The lifting platform of a robot hangs on two cross shafts, each through a pair of cast lugs. The lugs reach from 55 to 84 mm each side of the middle and have 20 mm bores, with an M6 thread running into each bore at 69.5 mm. Outside them a link with a lined 20 mm bore turns on the shaft, from 84.2 to 100.7 mm. On the front shaft, two more links turn inside the lugs, from 38.3 to 54.8 mm. A load standing off centre puts up to 14 kN on an outer link. The shaft is slid in sideways with the platform already in place, and must not turn in the lugs. Each year needs 800.

Sliding the shaft through both lugs rules out any collar, so it keeps one diameter, 19.96 mm, over its whole 210 mm. Hardened 42CrMo4 shafting suits that: it is cut, grooved and ground.

Two flats, 8 mm wide and 1 mm deep, lie on one side at 69.5 mm from the middle. Set screws in the lugs drop onto them, which places the shaft and stops it turning. A circlip groove at 100.9 mm holds each outer link with 0.2 mm of play at either face.

The middle of an outer link's bore is 8.5 mm from the lug's face, so 14 kN bends the shaft with 118 N m, or 151 MPa at 20 mm. The grooves lie outside the links and see none of it. The same piece serves front and rear, because the front's inner links run on the plain length between the lugs.

The part in build123d (millimetres):

```python
"""Upper shaft."""

import functools
from build123d import *

PIN_D = 20
BUSH_FLANGE = 1.5
PLAY = 0.2
RUN = 0.04
LINK_T = 15
LUG_X = (55, 84)
SHOULDER_D = 26
SEAT_X = (73, 102)
CROSS_D = 25
TIE_END_D = 18
CRANK_X = 55
CRANK_T = 20
FLAT_W, FLAT_DEEP = 8, 1  # under the set screws of the platform's shafts
BEARING_W = 23
SHIM_T = 1
BLOCK_X = 77
BLOCK_T = 25
ROD_X = 108.5
GEAR_X = -35
GEAR_L = 60
GROOVE_W = 1.3
SIDES = (1, -1)
ARM_X = LUG_X[0] - PLAY - BUSH_FLANGE - LINK_T
COUPLER_X = LUG_X[1] - LINK_T
LOWER_X = COUPLER_X - PLAY - BUSH_FLANGE - LINK_T
UPPER_X = LUG_X[1] + PLAY + BUSH_FLANGE


@functools.cache
def turned(*profile):
    """A solid about z from points (r, z)."""
    with BuildPart() as part:
        with BuildSketch(Plane.XZ):
            Polygon(*profile, align=None)
        revolve(axis=Axis.Z)
    return part.part


def groove(z, d=PIN_D, deep=0.5):
    """A circlip's groove from z upward, to DIN 471."""
    r, floor = (d - RUN) / 2, d / 2 - deep
    return [(r, z), (floor, z), (floor, z + GROOVE_W), (r, z + GROOVE_W)]


def shaft_end(z, d=PIN_D - RUN):
    return [(d / 2, z - 1), (d / 2 - 1, z), (0, z)]


def symmetric(half):
    return [(r, -z) for r, z in half[::-1]] + half


SHOULDER = [(SHOULDER_D / 2, LOWER_X - PLAY), ((PIN_D - RUN) / 2, LOWER_X - PLAY)]
LOWER_CLIP, UPPER_CLIP, ROD_CLIP = COUPLER_X, UPPER_X + LINK_T + PLAY, ROD_X + LINK_T + PLAY
TIE_CLIP, SHORT_CLIP = ARM_X - PLAY - GROOVE_W, BLOCK_X - 0.1 - GROOVE_W
GEAR_CLIPS = (GEAR_X - 0.1 - GROOVE_W, GEAR_X + GEAR_L + 0.1)
BEARING_X = CRANK_X + CRANK_T + SHIM_T
CROSS_END = BEARING_X + BEARING_W + 1
TIE_PRESS = TIE_END_D + 0.03
SHAFTS = {
    "lower": symmetric(SHOULDER + groove(LOWER_CLIP) + [((PIN_D - RUN) / 2, SEAT_X[1]), (0, SEAT_X[1])]),
    "knee": symmetric(SHOULDER + groove(UPPER_CLIP) + shaft_end(105)),
    "upper": symmetric(groove(UPPER_CLIP) + shaft_end(105)),
    "rod": symmetric(groove(ROD_CLIP) + shaft_end(128)),
    "tie": symmetric(groove(TIE_CLIP) + [((PIN_D - RUN) / 2, CRANK_X), (TIE_PRESS / 2, CRANK_X)] + shaft_end(CRANK_X + CRANK_T - 0.5, TIE_PRESS)),
    "cross": [(r, -z) for r, z in shaft_end(CROSS_END, CROSS_D)[::-1]] + [p for z in GEAR_CLIPS for p in groove(z, CROSS_D + RUN, 0.57)] + shaft_end(CROSS_END, CROSS_D),
    "short": [(r, 2 * BLOCK_X - z) for r, z in shaft_end(BLOCK_X + 4.5)[::-1]] + groove(SHORT_CLIP)
    + [(r, z) for z, rs in ((BLOCK_X + BLOCK_T, (PIN_D - RUN, 28)), (ROD_X - BUSH_FLANGE - PLAY, (28, PIN_D - RUN))) for r in (rs[0] / 2, rs[1] / 2)] + groove(ROD_CLIP) + shaft_end(128),
}
LUG_MID = sum(LUG_X) / 2
kind = "upper"

with BuildPart() as part:
    add(turned(*SHAFTS[kind]))
    with Locations(*[(PIN_D / 2 - FLAT_DEEP, 0, s * LUG_MID) for s in SIDES]):
        Box(2 * FLAT_DEEP, PIN_D, FLAT_W, align=(Align.MIN, Align.CENTER, Align.CENTER), mode=Mode.SUBTRACT)

result = part.part
```
